A 320 kg battery tray rolls sideways into a truck on two steel angles. One of these parts stands at each end of each angle and keeps the tray from rolling. The two on the access side must come out quickly for a battery change.
- Datum: top of the flat leg of the 60 x 60 x 8 mm angle, 52 mm wide beside the upright leg. An M8 thread lies 20 mm from the upright.
- The tray's underside is 35 mm above the leg. Its end is 21 mm from the thread's axis, and 1 mm of play is wanted.
- The angle ends 29 mm beyond the thread.
- Side load: 0.5 g on the battery, shared by two parts, about 800 N each.
- 80 a year.

A solid block with one screw is enough: undo it, and the block lifts off. I saw it from 40 mm square S235 bar, 55 mm long, and drill a 9 mm hole down the middle for an M8 x 65 screw.

The 40 mm width puts the face 20 mm from the screw, which leaves the 1 mm of play. The block also has to sit against the upright leg, so that it can't turn. A rolled angle of this size has a root radius of about 8 mm: a sharp lower edge would hold the block 8 mm off the upright, and the hole gives only 0.5 mm. So I chamfer the lower edge along the upright 10 mm x 45°, and the opposite one too, so that the block fits both angles either way round. At 55 mm it overlaps the tray's end by 20 mm.

The 800 N push acts about 45 mm up, and the block would tip about an edge 20 mm from the screw. That takes 800 x 45 / 20 = 1.8 kN of clamping. Holding by friction alone at 0.15 takes 5.3 kN, well within an M8 screw's preload.

CAD program (CadQuery, mm):

```python
"""Tray stop. The pair on the far side is the tray's seat; the pair on the access side locks it in, and comes out for a change of battery."""

import cadquery as cq

TRAY_STOP = (40, 40, 55)
ROOT_CHAMFER = 10  # clears the angle's root radius of about 8
CLEAR = {3: 3.4, 4: 4.5, 5: 5.5, 6: 6.6, 8: 9, 10: 11, 12: 13.5, 16: 17.5}

result = (
    cq.Workplane("XY")
    .box(*TRAY_STOP, centered=(True, True, False))
    .edges("|X and <Z")
    .chamfer(ROOT_CHAMFER)  # both lower edges along the angle
    .faces(">Z")
    .workplane()
    .hole(CLEAR[8])
)
```
